A reusable antistatic strap for chip trays is pulled tight through this part. One end of a limp nylon tape, 25 mm wide (26 at most) and 1.5 mm thick, is folded round one side of it for life and must stay free to swing. The other end passes through beside that fold, turns back 180° round the opposite side and is pulled by hand; a stiff double layer 3 mm thick has to pass the same way. The two sides are pulled apart in one line with up to 150 N, spread over the tape's width, and with 50 N for as long as a year. It may be at most 40 mm wide across the tape and 10 mm high. Its surface must measure 50 ohms to 1 megohm a square, in room air and at -15 to 50 °C in transport. We need 50,000 a year, cheaply.

Two bars and two cheeks make a closed frame, 33.5 x 17 x 7 mm. The window is 26.5 mm wide, which clears the widest tape. It is 7 mm long: 1.8 mm for the fold and its play, 3 mm for the double layer and 2.2 mm to spare.

Metal conducts too well, so the ring is carbon-filled polycarbonate. Each bar is 5 mm deep along the pull and 3.5 mm thick, with 1.5 mm radii where the tape runs. At 150 N, with the cheeks sharing the bending, it carries about 350 N·mm over 11 mm³, or 32 MPa, against a yield of 60 MPa or more. The window's corners have 1.2 mm radii; they are the stress peaks, and need a load test.

The cheeks swell from 3.5 mm high at the ends to 7 mm in the middle, which stiffens the frame and guides the tape's edges.

It is injection-moulded, parted at mid-height with 2° of draft each way and no undercuts, so a plain two-plate tool will do.

The part in CadQuery (millimetres):

```python
"""Ring. Bars along y, parted at z = 0."""

import cadquery as cq

TAPE_W = 25
WINDOW_W = TAPE_W + 1.5  # takes standard 25 mm webbing, 26 wide at most
RING_L = 17
CHEEK_W = 3.5
CHEEK_T = 7
CHEEK_END_T = 3.5
CORNER_R = 2.5
EDGE_R = 0.4
BAR_W = 5
BAR_T = 3.5
BAR_R = 1.5
ROOT_R = 1.2  # corners of the window
DRAFT = 2
RING_W = WINDOW_W + 2 * CHEEK_W
WINDOW_L = RING_L - 2 * BAR_W  # passes the lap beside the fold

# Two like bars round the window, rounded where the tape runs
window = (
    cq.Workplane("XY")
    .placeSketch(cq.Sketch().rect(WINDOW_L, WINDOW_W).vertices().fillet(ROOT_R))
    .extrude(BAR_T / 2, taper=-DRAFT)
)
bars = (
    cq.Workplane("XY")
    .rect(RING_L, 2 * RING_W)
    .extrude(BAR_T / 2, taper=DRAFT)
    .cut(window)
    .faces(">Z")
    .edges("not (<Y or >Y)")
    .fillet(BAR_R)
    .intersect(cq.Workplane("XY").box(2 * RING_L, RING_W - 2 * CORNER_R, 2 * BAR_T))
)
bars = bars.mirror("XY", union=True)

# A cheek, which guides the tape's edge
cheek = (
    cq.Workplane("XY", origin=(0, (WINDOW_W + CHEEK_W) / 2, 0))
    .placeSketch(cq.Sketch().rect(RING_L, CHEEK_W).vertices(">Y").fillet(CORNER_R))
    .extrude(CHEEK_T, taper=DRAFT)
)
cheek = cheek.mirror("XY", union=True)

# Its barrel shape
x, z = RING_L / 2, CHEEK_END_T / 2
barrel = (
    cq.Workplane("XZ")
    .moveTo(-x, z)
    .threePointArc((0, CHEEK_T / 2), (x, z))
    .lineTo(x, -z)
    .threePointArc((0, -CHEEK_T / 2), (-x, -z))
    .close()
    .extrude(RING_W, both=True)
)
cheek = cheek.intersect(barrel).faces("%CYLINDER").edges().fillet(EDGE_R)

# The other cheek, and the bars between them
result = cheek.mirror("XZ", union=True).union(bars)
```
